This is the protective conductor of a busway elbow, from the run's joint to a switchboard terminal. Datum: the crossing of the two legs' centre lines; x across, the level leg toward -y, the upright leg toward +z.
- In the housing (to y = -170 and z = 240) its outer face lies on an earthed wall at x = -11.9. The stack there is 66.2 mm wide.
- It must be bonded to that wall at y = -72, z = 0 and at y = 0, z = 142. Nothing may stand out on the stack side.
- Joint: the tip lies on a plate face at x = -48 and ends at y = -284. The neutral blade's near face is at x = -32, bare from y = -236; keep 8 mm away.
- Terminal: centred on x = -106.55, tip at z = 435, two M12 bolts 35 mm apart, 30 mm from the tip.
- Between housing and terminal the bar's sideways run bears 12 kA by itself; for more, the switchboard's bar supports must grip it every 100 mm.
- 24 kA for 1 s from 35 °C, staying under 200 °C; at least 130 mm².

The fault sets the section. At 66 x 2.5 mm, 165 mm² of copper reaches 173 °C; at 2 mm thick it would reach 280 °C. That covers the heat alone: against the magnetic force of 24 kA, the sideways run above the housing needs the switchboard's supports. The 66 mm width also lets the seals on the stack's edges bear on it.

It is laser cut as an L from ETP plate, so the corner needs no joint and no edgewise bend. It is then bent on the brake, drilled, brushed at the edges and tinned.

Beyond the housing the blade leans out to x = -42, then more gently until its tip lies on the plate. Where the neutral becomes bare, 10.5 mm of air remains. The other leg steps sideways by 96 mm at z = 277 to reach the terminal. Inside bend radii are 2.5 mm, one thickness.

Two 8 mm holes take M8 clinch studs, flush on the stack side, and leave 145 mm² of copper beside them. The terminal holes are 13 mm.

The model, in CadQuery:

```python
"""Earth bar."""

import math

import cadquery as cq

BAR_W, BAR_T = 65, 4  # half-hard copper; each bar bends on an inside radius of its thickness
EARTH_W, EARTH_T = 66, 2.5  # as wide as a wrapped bar, so that the seals bear on it too
EDGE_R, ELBOW_R = 0.4, 2
FILM = 0.6  # four layers of 125 um polyester with their adhesive
LINER_T = 0.25
TERMINAL_PITCH = 100
TIP_Z = 500
BOLT_D, BOLT_PITCH, BOLT_DROP = 13, 35, 30  # ISO 273 holes for M12
STEP_Z = 342
BLADE_OUT = 114
FAN_END = 38
EARTH_FAN_START, EARTH_KNEE_X = 6, -42
STUD_D = 8
STUD_Y = 98
WRAPPED = BAR_T + 2 * FILM
STACK = EARTH_T + 4 * WRAPPED + 2 * LINER_T
NEUTRAL_X = EARTH_T + LINER_T + (WRAPPED - STACK) / 2
HEIGHT = 130
LEVEL, UPRIGHT = 170, 240
AXIS_Z = HEIGHT / 2
PLATE_T = 3
PLATE_X = 51


def route():
    """Middle lines to the blade (x, y) and the terminal (x, z)."""
    # its blade leans out until the tip lies on the side plate
    x = (EARTH_T - STACK) / 2
    tip = PLATE_T - PLATE_X + EARTH_T / 2
    out = NEUTRAL_X - TERMINAL_PITCH
    step = STEP_Z - AXIS_Z
    blade = [(x, -BAR_W), (x, -LEVEL - EARTH_FAN_START), (EARTH_KNEE_X, -LEVEL - FAN_END), (tip, -LEVEL - BLADE_OUT)]
    return blade, [(x, BAR_W), (x, step), (out, step), (out, TIP_Z - AXIS_Z)]


def bar_corner(x, width, thick):
    """The elbow with its long edges rounded."""
    half, grow = width / 2, (width - BAR_W) / 2
    return (
        cq.Workplane("YZ", origin=(x, 0, 0))
        .polyline([(half, -half), (half, BAR_W), (-half, BAR_W), (-half, half), (-BAR_W, half), (-BAR_W, -half)])
        .close()
        .extrude(thick / 2, both=True)
        .edges(cq.selectors.NearestToPointSelector((x, -half, half)))
        .fillet(ELBOW_R - grow)
        .edges(cq.selectors.NearestToPointSelector((x, half, -half)))
        .fillet(ELBOW_R + grow)
        .edges("not(|X or <Y or >Z)")
        .fillet(EDGE_R)
    )


def middle_line(plane, points, radius):
    """A polyline with rounded corners."""
    path = cq.Workplane(plane).moveTo(*points[0])
    for before, corner, after in zip(points, points[1:], points[2:]):
        corner = cq.Vector(*corner)
        back = (cq.Vector(*before) - corner).normalized()
        ahead = (cq.Vector(*after) - corner).normalized()
        setback = radius / math.tan(back.getAngle(ahead) / 2)
        start, end = corner + back * setback, corner + ahead * setback
        path = path.lineTo(start.x, start.y).tangentArcPoint((end.x, end.y), relative=False)
    return path.lineTo(*points[-1]).wire()


def bar_run(plane, points, width, thick):
    """A length of bar that is bent along its middle line."""
    start = plane.toWorldCoords(points[0])
    along = plane.toWorldCoords(points[1]) - start
    section = cq.Sketch().rect(width, thick).vertices().fillet(EDGE_R)
    return (
        cq.Workplane(cq.Plane(origin=start, xDir=plane.zDir, normal=along))
        .placeSketch(section)
        .sweep(middle_line(plane, points, 1.5 * thick))
    )


STUDS = [(STUD_Y - LEVEL, 0), (0, UPRIGHT - STUD_Y)]

# Elbow, level leg and upright leg
blade, terminal = route()
bar = (
    bar_corner(blade[0][0], EARTH_W, EARTH_T)
    .union(bar_run(cq.Plane.named("XY"), blade, EARTH_W, EARTH_T))
    .union(bar_run(cq.Plane.named("XZ"), terminal, EARTH_W, EARTH_T))
)

bolts = (
    cq.Workplane("YZ", origin=(0, 0, TIP_Z - AXIS_Z - BOLT_DROP))
    .rarray(BOLT_PITCH, 1, 2, 1)
    .circle(BOLT_D / 2)
    .extrude(4 * TERMINAL_PITCH, both=True)
)
studs = (
    cq.Workplane("YZ", origin=(EARTH_T - STACK / 2, 0, 0))
    .pushPoints(STUDS)
    .circle(STUD_D / 2)
    .extrude(-EARTH_T)
)

result = bar.cut(bolts).cut(studs)
```
